An axle beam rocks under a vehicle, about a lengthwise axis at z 148 above the ground. It has to meet a hard limit at 3° each way. Level, the beam's top is at z 193, and the flat plate above it has its underside at z 294.

Your part stands on the beam, centred 140 from the middle on each side, and strikes the plate. A fixed cross plate reaches out to 100, and a rubber spring's seat begins at 170. The springs take most of the tilting moment; what is left at the limit is 3.3 kN on one stop.

Contact is rare, steel on steel, in spray. 24 a year.

Only the height needs care, so a sawn piece of small tube does: 25 × 25 × 1.6 in S235, 93.2 long. Level, it leaves 7.8 under the plate.

The corner that strikes is the outer one, 152.5 from the middle and 138.2 above the axis. At 3° it stands at 152.5 sin 3° + 138.2 cos 3° = 146 above the axis, which is z 294: contact. One millimetre of length shifts the limit by nearly 0.4°, so the saw's stop is set with care.

Because the beam is tilted, one wall takes the blow first: 3,300 N on 25 × 1.6 mm is 83 MPa, well below the steel's 235. The tube is wide enough to stand by itself for welding, and is coated with the beam. With its open top and welded foot, a plain piece would be a cup 93 deep, which holds the spray and rusts from inside. So it has a drain: a notch 8 wide and 5 high in the foot of its front wall, which the weld leaves open. The outer wall, which takes the blow, stays whole.

The model, in build123d:

```python
"""Rock stop. Its foot lies on z = 0, which is the beam's top; x runs forward."""

from build123d import *

LIGHT_TUBE = (25, 25, 1.6)
ROCK_STOP_L = 93.2
DRAIN_NOTCH = (8, 5)           # in the foot of the front wall: width, height; the weld leaves it open
UP = (Align.CENTER, Align.CENTER, Align.MIN)
CUT = Mode.SUBTRACT


def tube_radius(size):
    return 1.5 * size[2]


def tube_section(plane, size):
    w, h, wall = size
    with BuildSketch(plane) as section:
        RectangleRounded(w, h, tube_radius(size))
        RectangleRounded(w - 2 * wall, h - 2 * wall, tube_radius(size) - wall, mode=CUT)
    return section.sketch


plane = Plane.XY
size = LIGHT_TUBE
length = ROCK_STOP_L

with BuildPart() as piece:
    extrude(tube_section(plane, size), amount=length)
    with Locations((size[0] / 2, 0, 0)):
        Box(4 * size[2], *DRAIN_NOTCH, align=UP, mode=CUT)

result = piece.part
```
